Please design the gear that sits on a small motor's shaft and drives a toy's disc feed. One goes into each toy, so 100,000 a year.

All heights are from the motor's front face. The shaft is 2 mm in diameter, knurled, and ends at 9 mm; the motor's round boss is 1.6 mm high. The gearbox's floor lies on the motor's front face and is 2 mm thick. The driven wheel has 36 teeth of module 0.5, 20° pressure angle and a profile shift of −0.3. Its axis is 11.5 mm from the shaft and its teeth lie between 3 and 6 mm. The stage must reduce 3.6 times. A later wheel passes 2.1 mm from the shaft's axis, from 11 mm up. The motor runs at about 12,700 rpm and gives at most 1.0 N mm. The gearbox is greased.

At 11.5 mm and 3.6:1 the pinion has ten teeth of module 0.5. So few teeth would be undercut at their roots, so the profile is shifted outward by 0.3, which the wheel's opposite shift allows.

The load is small: 1.0/2.5 = 0.4 N on a tooth. Speed and noise matter more, and moulded acetal suits both.

Holding on to the shaft decides the length. The teeth need only 3 mm, but the pinion is 6 mm long, from 2.5 to 8.5 mm above the motor, so the knurl has twice that to bite into. It stays 0.5 mm above the gearbox's floor, and clear of the motor's boss and of the wheel above. The bore is 1.96 mm, a light press on the shaft, and 1 mm of plastic remains under the tooth roots to bear the hoop stress. A chamfer of 0.2 mm starts the shaft straight. The teeth run the full length, so there is no shoulder to mould.

CAD program (FreeCAD, mm):

```python
"""Pinion. z = 0 is its chamfered end, which faces the motor, 2.5 mm above the motor's front face."""

import math
import FreeCAD as App
import Part
from FreeCAD import Vector

MODULE, SHIFT, BACKLASH = 0.5, 0.3, 0.08
PINION_Z = 10
PRESS = 0.04
PINION_L = 6
MOTOR_SHAFT = 2


def toward(point, length, angle):
    return point + Vector(length * math.cos(math.radians(angle)), length * math.sin(math.radians(angle)), 0)


def bore(shape, d, length, lead):
    """A straight hole up from z = 0, with a lead-in at z = 0."""
    shape = shape.cut(Part.makeCylinder(d / 2, length))
    return shape.cut(Part.makeCone(d / 2 + lead, d / 2, lead))


def teeth(count, module=MODULE):
    """Involute teeth of 20 degrees, one of them on +x; pinions are shifted out and wheels in."""
    shift, addendum = (SHIFT, 0.9) if count < 17 else (-SHIFT, 1.05)
    pitch, angle = module * count / 2, math.radians(20)
    base, tip, root = pitch * math.cos(angle), pitch + module * (addendum + shift), pitch - module * (1.25 - shift)

    def flank(r, way, k):
        roll = math.acos(min(base / r, 1))
        half = (math.pi / 2 + 2 * shift * math.tan(angle)) / count - BACKLASH / 4 / pitch + math.tan(angle) - angle - math.tan(roll) + roll
        return toward(Vector(0, 0, 0), r, 360 * k / count + way * math.degrees(half))

    radii, edges = (base, (2 * base + tip) / 3, tip), []
    for k in range(count):
        edges += [
            Part.LineSegment(flank(root, -1, k), flank(base, -1, k)).toShape(),
            Part.Arc(*(flank(r, -1, k) for r in radii)).toShape(),
            Part.LineSegment(flank(tip, -1, k), flank(tip, 1, k)).toShape(),
            Part.Arc(*(flank(r, 1, k) for r in radii[::-1])).toShape(),
            Part.LineSegment(flank(base, 1, k), flank(root, 1, k)).toShape(),
            Part.LineSegment(flank(root, 1, k), flank(root, -1, k + 1)).toShape(),
        ]
    return Part.Face(Part.Wire(edges))


gear = teeth(PINION_Z).extrude(Vector(0, 0, PINION_L))
gear = bore(gear, MOTOR_SHAFT - PRESS, PINION_L, 0.2)  # the shaft's knurl bites into this bore

result = gear
Part.show(result)
```
